Please design the bearing on which a small aluminium lever swings through about 11°. The base's floor is z = 0.

An M3 cap screw with a 5.5 mm head runs through your part and the floor into a thread, and must be fully tight. The lever must still turn freely, with little rock. Its bore is 5.0 mm and runs from z = 1.5 to 14.85 when the lever is at its right height. Below that it has a recess 8.6 mm across, whose ceiling is the z = 1.5 face. The lever's underside must not touch the floor.

Side loads on the lever are 108 N at z = 13 and, at right angles, 50 N at z = 5.5. They are steady while the machine runs. It is loaded and unloaded by hand, indoors, up to 50 °C, with a little grease at assembly. The programme is 30,000 pieces a year.

The screw has to clamp this part and not the lever. I make the sleeve 15 mm long, 0.15 mm more than the top of the lever's bore, so that play remains under the tight head.

It is turned from 42CrMo4 bar at 30 HRC and blackened; no later hardening is needed. The outside is 4.95 mm, 0.05 mm under the lever's bore, and the hole is 3.2 mm for the M3 screw.

A foot 8 mm across and 1.5 mm high carries the lever at its height. It also resists tipping. The two loads make a moment of about 1,430 N·mm at the floor, and with the foot's 3.8 mm contact radius it would tip over at some 380 N of preload. To keep the whole face seated the screw needs more: the contact ring, 7.6 mm outside and 3.6 mm inside, has a section modulus of 40.9 mm³ on 35.2 mm², or 1.16 mm, so 1,430 / 1.16 = 1,230 N. An M3 screw tightened to 1 N·m gives about 1,000 / (0.2 × 3) = 1,670 N.

Just above the foot the bending stress is about 1,260 / 9.8 = 128 MPa, ignoring help from the screw. Chamfers of 0.2 mm at both ends ease assembly.

The part in OpenSCAD (millimetres):

```openscad
// Pivot sleeve. It stands on the base's floor, and is longer than its bore, so that the lever stays free under the tight screw.

$fn = 96;

PLAY = 0.05;
PIVOT_D = 5;
SLEEVE_L = 15;
SLEEVE_BORE = 3.2;
SLEEVE_EDGE = 0.2;
FOOT_D = 8;
FOOT_H = 1.5;

module sleeve() {
    bore_r = SLEEVE_BORE / 2;
    sleeve_r = (PIVOT_D - PLAY) / 2;
    foot_r = FOOT_D / 2;

    rotate_extrude()
        polygon([
            [bore_r + SLEEVE_EDGE, 0],
            [foot_r - SLEEVE_EDGE, 0],
            [foot_r, SLEEVE_EDGE],
            [foot_r, FOOT_H],
            [sleeve_r, FOOT_H],
            [sleeve_r, SLEEVE_L - SLEEVE_EDGE],
            [sleeve_r - SLEEVE_EDGE, SLEEVE_L],
            [bore_r + SLEEVE_EDGE, SLEEVE_L],
            [bore_r, SLEEVE_L - SLEEVE_EDGE],
            [bore_r, SLEEVE_EDGE]
        ]);
}

sleeve();
```
